This part closes the top of a small quadcopter's fuselage behind the nose and forms the open channel for its slide-in battery. Positions: x from the centre plane, y aft, z up from the ground.

- Hull below: flanks at x ±28 as far as y 42, ±31 at y 43, then narrowing to ±22 at y 73; screw bosses topped at z 22.4, at (±17.5, 21.5) and (±18.4, 65.5).
- Outer surface: z 45.5 from y -45 to -12, sloping to z 28 at y 4, then level to the tail.
- Nose cover: closes the top between x ±21 ahead of y -24.8. Two screw lugs reach down from it, faces at y -27.8, screws at x ±17, z 41.8.
- Battery: enters from the tail, underside at z 25.1. Side rails reach x ±20.7 and z 26.6, with a 0.3 mm bevel on their lower edges; the body above them is at x ±19.7. Its front foot stops at y -23.5 and leans 1.8° forward going up.
- Latch teeth: 4 x 2.4 mm at (±10.4, 68), down to z 23.8.
- Battery plug: 20 x 6 mm, centred at z 41.5, with 2 mm side flanges; mating pushes it forward.
- Folded front arms: their motor cups, 24.2 mm across, lie over the tail at (±34.4, 59), underside at z 28.8.
- Load: 4.2 N from the battery at full thrust.
- 60,000 a year.

The deck has to guide, stop and lock a battery while closing the hull, so I make it one PC-ABS injection moulding with 1.3 mm walls.

- The channel is 42 mm wide at its floor, which is at z 25. That leaves the rails 0.3 mm a side.
- Four hooks, 8 mm long, reach in to x ±20 and overlap the rails by 0.7 mm. A 3.5 mm ramp under each leads the rail down. A window in the floor below each hook lets the mould form its underside without a slide.
- Two ribs at x ±16 stop the battery. They lean 1.8° as its front does, so they meet it over their height.
- The latch teeth drop into two openings of 4.6 x 3 mm.
- The four floor screws sit in wells, their seats 1.6 mm down, so the battery slides over the heads.
- Channels beside the plug's notch hold its flanges against the push of mating.
- Inside corners under the rim and between the channel's floor and walls have a 0.65 mm radius. The roots of the hooks and ribs are sharp.
- The foot of each of the two horns at the tail starts at y 67, to clear the motor cups of the folded front arms. If it started at y 62, the horn's corner at z 28.8 would be 11.6 mm from the cup's axis, 0.5 mm inside the cup's radius of 12.1 mm. From y 67 the horn rises from the deck's surface 12.9 mm from the axis and leans away from the cup, so that only the level deck lies under the cup, 0.8 mm below it.

The part in FreeCAD (millimetres):

```python
"""Bay deck."""

import math
import FreeCAD as App
import Part
from FreeCAD import Vector

SIDES = (1, -1)
WALL, DRAFT, RIB_DRAFT, SHUT_OFF = 1.3, 1.0, 0.6, 3  # the last is the lean of edges at which steel shuts on steel
CORNER_R = WALL / 2
CLEAR_D = 1.9
SEAM_Z = 45.5
DECK_Z = 28
SIDE_X = 28.2
NOSE_Y = -91.2
NOSE_PLAN = [(0, -92.9, 200), (19.5, NOSE_Y), (27.3, -84), (30.1, -72)]
HULL_PLAN = NOSE_PLAN + [(30.1, -63), (SIDE_X, -55), (SIDE_X, 42.3), (31.4, 42.9), (28.1, 62), (22.4, 73), (19, 71.4)]
DECK_FRONT, RAMP, TAIL_TIP_Y = -45, (-12, 4), 70
MARK_DEPTH = 0.2
BAY_X, BAY_FRONT, FLOOR_Z = 21, -24.8, 25
HOOK_Y, HOOK_L, LEAD_IN = (-14, 52), 8, 3.5
PACK_STOP_X = 16
PACK_STOP_H = 6
PACK_STOP_PLAY = 0.1
LABEL_FIELDS = [(18.5, -22.5, 50.5, 1.5), (11.8, 52.5, 65.5, 0.5)]  # half width, from, to, corner
PACK_Y = (-24.5, 75)
PACK_Z = FLOOR_Z + 0.1
RAIL_H = 1.5
LATCH_X = 10.4
LATCH_Y = 68
PLUG_Z = 41.5
PLUG_W = 20
PLUG_H = 6
PLUG_FLANGE = (2, 2.8)
PLUG_DROP = 2.5
DECK_SCREWS = [(17.5, 21.5), (18.4, 65.5)]
BAY_SCREW, BAY_SEAT_Y, LUG_FACE = (17, 41.8), -26.5, -27.8  # x and z; from the bay into a lug of the nose cover
DECK_SEAT_Z = FLOOR_Z - 1.6

XY = App.Placement()
XZ = App.Placement(Vector(0, 0, 0), App.Rotation(Vector(1, 0, 0), 90))  # its normal is -y
YZ = App.Placement(Vector(0, 0, 0), App.Rotation(Vector(1, 1, 1), 120))  # its normal is +x


def both(points):
    """These places and their mirror images across x = 0."""
    return [(s * p[0], *p[1:]) for p in points for s in SIDES]


def whole(half):
    """A symmetric outline from its +x half."""
    return list(half) + [(-p[0], *p[1:]) for p in half[::-1] if p[0]]


def rect(x0, x1, y0, y1, r=0):
    return [(x0, y0, r), (x1, y0, r), (x1, y1, r), (x0, y1, r)]


def handed(points, side):
    return [(side * p[0], *p[1:]) for p in points]


def outline(points, z, inset=0.0):
    """A wire at height z from corners (x, y) or (x, y, radius), drawn in by inset."""
    at = [Vector(p[0], p[1], z) for p in points]
    area = sum(a.x * b.y - a.y * b.x for a, b in zip(at, at[1:] + at[:1]))
    if area < 0:
        return outline(points[::-1], z, inset)
    corners = []
    for k, p in enumerate(points):
        before, after = (at[k] - at[k - 1]).normalize(), (at[(k + 1) % len(at)] - at[k]).normalize()
        turn = math.atan2(before.cross(after).z, before.dot(after))
        inward = Vector(-before.y - after.y, before.x + after.x, 0).normalize()
        corner = at[k] + inward * (inset / math.cos(turn / 2))
        r = max(p[2] - math.copysign(1, turn) * inset, 0.2) if len(p) > 2 and p[2] else 0
        reach, crown = r * math.tan(abs(turn) / 2), math.copysign(r / math.cos(turn / 2) - r, turn)
        corners.append([corner - before * reach, corner + inward * crown, corner + after * reach] if r else [corner])
    edges = []
    for this, following in zip(corners, corners[1:] + corners[:1]):
        if len(this) > 1:
            edges.append(Part.Arc(*this).toShape())
        edges.append(Part.LineSegment(this[-1], following[0]).toShape())
    return Part.Wire(edges)


def pad(points, z0, z1, draft=0.0, on=XY, inset=0.0):
    """An outline extruded from z0 to z1 of a plane; it narrows by the draft on its way."""
    first = outline(points, z0, inset)
    if draft:
        last = outline(points, z1, inset + abs(z1 - z0) * math.tan(math.radians(draft)))
        solid = Part.makeLoft([first, last], True, True)
    else:
        solid = Part.Face(first).extrude(Vector(0, 0, z1 - z0))
    return solid.transformed(on.toMatrix())


def rounds(places, d, z0, z1, on=XY):
    """Round bosses or holes of diameter d from z0 to z1."""
    way = Vector(0, 0, math.copysign(1, z1 - z0))
    return [Part.makeCylinder(d / 2, abs(z1 - z0), Vector(x, y, z0), way).transformed(on.toMatrix()) for x, y in places]


def across(profile, half=60):
    """A side profile (y, z) extruded across the body."""
    return pad(profile, -half, half, on=YZ)


def below(line):
    """The side profile of all that lies under a line of (y, z)."""
    return line + [(line[-1][0], -10), (line[0][0], -10)]


def rim_line(drop=0.0):
    """The top of the bay deck in side view, or a line that lies drop under it."""
    lean = drop * math.tan(math.atan2(SEAM_Z - DECK_Z, RAMP[1] - RAMP[0]) / 2)
    return [(DECK_FRONT, SEAM_Z - drop), (RAMP[0] - lean, SEAM_Z - drop), (RAMP[1] - lean, DECK_Z - drop), (90, DECK_Z - drop)]


def under_rim(body):
    """The inside corners under the rim: along the sides of the tub, and at the upper bend of the ramp."""
    bend_y = rim_line(WALL)[1][0]
    edges = []
    for e in body.Edges:
        c = e.CenterOfMass
        level = all(DECK_Z - WALL - 0.01 < v.Z < SEAM_Z - WALL + 0.01 for v in e.Vertexes)
        if level and abs(c.x) > BAY_X and (abs(c.x) < BAY_X + 2 * WALL or abs(c.y - bend_y) < 0.01):
            edges.append(e)
    return edges


def bay_body(wall):
    """The battery channel, or with a wall the outside of its tub."""
    return pad(rect(-BAY_X, BAY_X, BAY_FRONT, 95), FLOOR_Z - wall, 50, -RIB_DRAFT, inset=-wall)


def bay_room():
    """The channel, with the corners at its floor and its front rounded."""
    room = bay_body(0)
    return room.makeFillet(CORNER_R, [e for e in room.Edges if e.CenterOfMass.z < SEAM_Z and e.CenterOfMass.y < PACK_Y[1]])


def tail_tips():
    """The two corners of the tail beside the channel, which belong to the deck."""
    return [pad(handed(rect(BAY_X, 50, TAIL_TIP_Y, 95), side), FLOOR_Z - WALL, DECK_Z, -SHUT_OFF) for side in SIDES]


def hook_windows():
    return [handed(rect(BAY_X - 1.4, BAY_X + 0.03, y - HOOK_L / 2 - 0.3, y + HOOK_L / 2 + 0.3), side) for y in HOOK_Y for side in SIDES]


def bay_screw_wells(reach=3):
    """They sink the heads under the front wall of the bay."""
    places = both([BAY_SCREW])
    return rounds(places, 3.5, -BAY_SEAT_Y, -BAY_SEAT_Y - reach, on=XZ) + rounds(places, CLEAR_D, -BAY_SEAT_Y, -LUG_FACE, on=XZ)


PACK_DRAFT, PACK_TOP, PACK_PROUD = 1.8, 60, 0.08  # the battery's case narrows downward from that height, where its front stands so far ahead of PACK_Y

screws, latches, under = both(DECK_SCREWS), both([(LATCH_X, LATCH_Y)]), PACK_Z + RAIL_H + 0.2
hooks = []  # a ramp under each leads the battery's rail down
for y in HOOK_Y:
    ramp = across([(y + HOOK_L / 2 - LEAD_IN, under), (y + HOOK_L / 2, under), (y + HOOK_L / 2, DECK_Z - 0.5)])
    for side in SIDES:
        hook = pad(handed([(BAY_X + 0.5, y - HOOK_L / 2), (BAY_X - 1, y - HOOK_L / 2), (BAY_X - 1, y + HOOK_L / 2 - 1), (BAY_X + 0.5, y + HOOK_L / 2)], side), under, DECK_Z)
        hooks.append(hook.cut(ramp))

deck = across(rim_line() + rim_line(WALL)[::-1])
deck = deck.fuse(bay_body(WALL))
deck = deck.common(across(below(rim_line()))).removeSplitter()
deck = deck.makeFillet(CORNER_R, under_rim(deck))
deck = deck.fuse(tail_tips())
for side in SIDES:  # horns at the tail, which start behind the motor cups of the folded front arms
    foot = outline(handed(rect(BAY_X - 1, 27, 67, 75), side), DECK_Z - 0.5)
    top = outline(handed(rect(BAY_X - 1, 22.3, 70.5, 75), side), DECK_Z + 2.5)
    deck = deck.fuse(Part.makeLoft([foot, top], True, True))
deck = deck.common(pad(whole(HULL_PLAN), SEAM_Z, 0, DRAFT))
deck = deck.cut(bay_room())
ear, face = BAY_SCREW[0] - 2.8, LUG_FACE + 0.07
deck = deck.cut(pad(whole([(BAY_X - 1.6, -50), (BAY_X - 1.6, face), (ear, face), (ear, BAY_FRONT - WALL - 0.3)]), SEAM_Z - 2, SEAM_Z + 1))
for side in SIDES:  # seats of the screws of the nose cover
    deck = deck.fuse(pad(handed(rect(ear, ear + 5.6, face, BAY_FRONT - 1), side), SEAM_Z, BAY_SCREW[1] - 2.8, RIB_DRAFT))
deck = deck.cut(bay_screw_wells())
x, y = PLUG_W / 2 + 0.2, BAY_FRONT - PLUG_FLANGE[1] - 0.1
channel = [(x, y), (x + PLUG_FLANGE[0], y), (x + PLUG_FLANGE[0], BAY_FRONT - 1), (x + PLUG_FLANGE[0] + WALL, BAY_FRONT - 1), (x + PLUG_FLANGE[0] + WALL, y - WALL), (x, y - WALL)]
for side in SIDES:  # they hold the plug's flange against the push of the battery
    deck = deck.fuse(pad(handed(channel, side), PLUG_Z - PLUG_H / 2 + PLUG_DROP, PLUG_Z - PLUG_H / 2, RIB_DRAFT))
for half, y0, y1, r in LABEL_FIELDS:
    deck = deck.cut(pad(rect(-half, half, y0, y1, r), FLOOR_Z - MARK_DEPTH, FLOOR_Z + 1))
deck = deck.fuse(rounds(screws, 5.4, FLOOR_Z - 0.6, DECK_SEAT_Z - 1))
deck = deck.cut(rounds(screws, 3.5, DECK_SEAT_Z, FLOOR_Z + 0.5))
deck = deck.cut(rounds(screws, CLEAR_D, DECK_SEAT_Z - 2, FLOOR_Z))
for x, y in latches:
    deck = deck.cut(pad(rect(x - 2.3, x + 2.3, y - 1.6, y + 1.4), FLOOR_Z - 2, FLOOR_Z + 1))
for window in hook_windows():
    deck = deck.cut(pad(window, FLOOR_Z - 2, FLOOR_Z + CORNER_R + 0.1))
deck = deck.fuse(hooks)
stop = PACK_Y[0] - PACK_PROUD + (PACK_TOP - FLOOR_Z) * math.tan(math.radians(PACK_DRAFT)) - PACK_STOP_PLAY
for side in SIDES:  # the battery's stops lean as its front does
    deck = deck.fuse(pad(handed(rect(PACK_STOP_X - WALL / 2, PACK_STOP_X + WALL / 2, BAY_FRONT - WALL / 2, stop), side), FLOOR_Z, FLOOR_Z + PACK_STOP_H, PACK_DRAFT))
deck = deck.cut(pad([(-PLUG_W / 2 - 0.05, PLUG_Z - PLUG_H / 2), (PLUG_W / 2 + 0.05, PLUG_Z - PLUG_H / 2), (PLUG_W / 2 + 0.15, 47), (-PLUG_W / 2 - 0.15, 47)], 23, 28, on=XZ))

result = deck.removeSplitter()
Part.show(result)
```
